This is the small gear on the motor of a toy quadcopter's propeller drive. Heights count from the motor's top face.

- Motor shaft: 1 mm across, plain, 5 mm long. A boss 3 mm across stands 0.5 mm high round it.
- Mating wheel: acetal, 66 teeth, module 0.4, pressure angle 20°, profile shift -0.3, teeth thinned by 0.09 mm for backlash, on an axis 15.4 mm away. Its teeth lie from 1.5 to 3.3 mm and lift by 0.3 mm in flight.
- The gear passes a 7.2 mm hole.
- Torque at the wheel peaks at 6.5 mN m, with motor speeds up to 33,000 rpm.
- It runs dry, must be quiet and must not slip on the shaft.
- 400,000 a year, for a cheap product.

The centre distance fixes the tooth count: 2 x 15.4 / 0.4 - 66 = 11. I mould it in PA6, which runs well dry against acetal.

Eleven teeth would be undercut at the root, so the profile is shifted out by 0.3, matching the wheel's -0.3. This also leaves 1.2 mm of material between tooth root and bore. The tip circle is 5.4 mm, well inside the 7.2 mm hole. Teeth are thinned by 0.05 mm as this gear's share of the backlash.

The bore is 0.96 mm, a 0.04 mm press on the shaft, with a small lead-in at the lower end. The gear is 3.8 mm long, about twice the width of the wheel's teeth. The extra length gives grip on the plain shaft and covers the wheel when it lifts. Torque here is only 6.5 / 6 = 1.1 mN m.

The part in build123d (millimetres):

```python
"""Pinion; its origin is in its lower end, which is pressed on to 0.7 mm above the motor's top face, clear of the boss."""

import math
from build123d import *

MODULE, PRESSURE_ANGLE = 0.4, 20
PINION_THINNING = 0.05
DEDENDUM = 1.5  # modules: 0.2 under the tips; with the backlash it allows 0.15 each way on the centre distance
PINION_TEETH = 11
SHIFT = 0.3
PINION_FACE = 3.8
PRESS = 0.04
LEAD_IN = 0.3
MOTOR_SHAFT = 1


def rod(d, z0, z1, at=(0, 0)):
    return Solid.make_cylinder(d / 2, abs(z1 - z0), Plane((*at, min(z0, z1))))


def mouth(d, z, inward, size=LEAD_IN, at=(0, 0)):
    """The lead-in of a hole that starts at z and runs up (1) or down (-1)."""
    return Solid.make_cone(d / 2 + size, d / 2 - 0.05, size + 0.05, Plane((*at, z), z_dir=(0, 0, inward)))


def gear_outline(teeth, shift, thinning):
    """Involute teeth; the first one points along +x."""
    pitch, angle = MODULE * teeth / 2, math.radians(PRESSURE_ANGLE)
    base, tip, root = pitch * math.cos(angle), pitch + MODULE * (1 + shift), pitch - MODULE * (DEDENDUM - shift)
    thick = MODULE * (math.pi / 2 + 2 * shift * math.tan(angle)) - thinning

    def flank(r, side):
        roll = math.acos(min(base / r, 1))
        half = thick / (2 * pitch) + math.tan(angle) - angle - math.tan(roll) + roll
        return Vector(r * math.cos(half), side * r * math.sin(half))

    radii = [root + (tip - root) * k / 4 for k in range(5)]
    tooth = [Edge.make_spline([flank(r, -1) for r in radii]), Edge.make_line(flank(tip, -1), flank(tip, 1)), Edge.make_spline([flank(r, 1) for r in radii[::-1]]),
             Edge.make_line(flank(root, 1), flank(root, -1).rotate(Axis.Z, 360 / teeth))]
    return Face(Wire([edge.rotate(Axis.Z, 360 * k / teeth) for k in range(teeth) for edge in tooth]))


outline, bore = gear_outline(PINION_TEETH, SHIFT, PINION_THINNING), MOTOR_SHAFT - PRESS
with BuildPart() as pinion:
    with BuildSketch():
        add(outline)
    extrude(amount=PINION_FACE)
    add([rod(bore, 0, PINION_FACE), mouth(bore, 0, 1, 0.2)], mode=Mode.SUBTRACT)

result = pinion.part
```
